- Holds the upper end of a threaded hanger, by which a transformer's core and coils hang from the tank's cover.
- Datum: the cover's underside. The cover is 6 mm steel and must stay oil-tight, so nothing may pierce it here.
- The hanger is an M16 rod, pitch 2 mm. It comes up from below and ends 4 mm short of the cover.
- Four bosses share the load when cover, core and coils are lifted out together: 3 kN each, straight down.
- The core's earth connection runs through the hanger into the cover, so the thread must conduct.
- Surroundings: hot mineral oil, no access once the tank is closed.
- 2,000 a year.

The cover is too thin to hold the rod: 6 mm would give three turns of M16, and the hole would be a leak path. A separate boss welded underneath gives depth and leaves the cover whole.

It is a ring turned from S235 bar, 32 mm across and 25 mm high, tapped right through. With the rod 4 mm short of the cover, 21 mm of thread is engaged, more than the rod's own diameter.

The 8 mm wall round the thread keeps the weld's heat away from it. A 3 mm weld throat round the outside has about π × 32 × 3 = 300 mm², so 3 kN loads it to only 10 MPa.

The lower mouth is chamfered to lead the rod in. The boss is painted with the cover, but its thread is masked: paint there would break the earth path.

The part in CadQuery (millimetres):

```python
"""Hanger boss, way up as fitted: z = 0 is its lower mouth, and the cover's underside lies at z = BOSS_H."""

import cadquery as cq

BOSS_H = 25
HANGER_BOSS_D = 32
MOUTH = 0.3  # chamfer outside a tapped hole's thread
HANGER_THREAD_D = 16

result = (
    cq.Workplane("XY")
    .circle(HANGER_BOSS_D / 2)
    .extrude(BOSS_H)
    .faces("<Z")
    .edges()
    .chamfer(1)
    .faces(">Z")
    .workplane()
    .hole(HANGER_THREAD_D)
    .faces("<Z")
    .edges(cq.selectors.RadiusNthSelector(0))
    .chamfer(MOUTH)
)
```
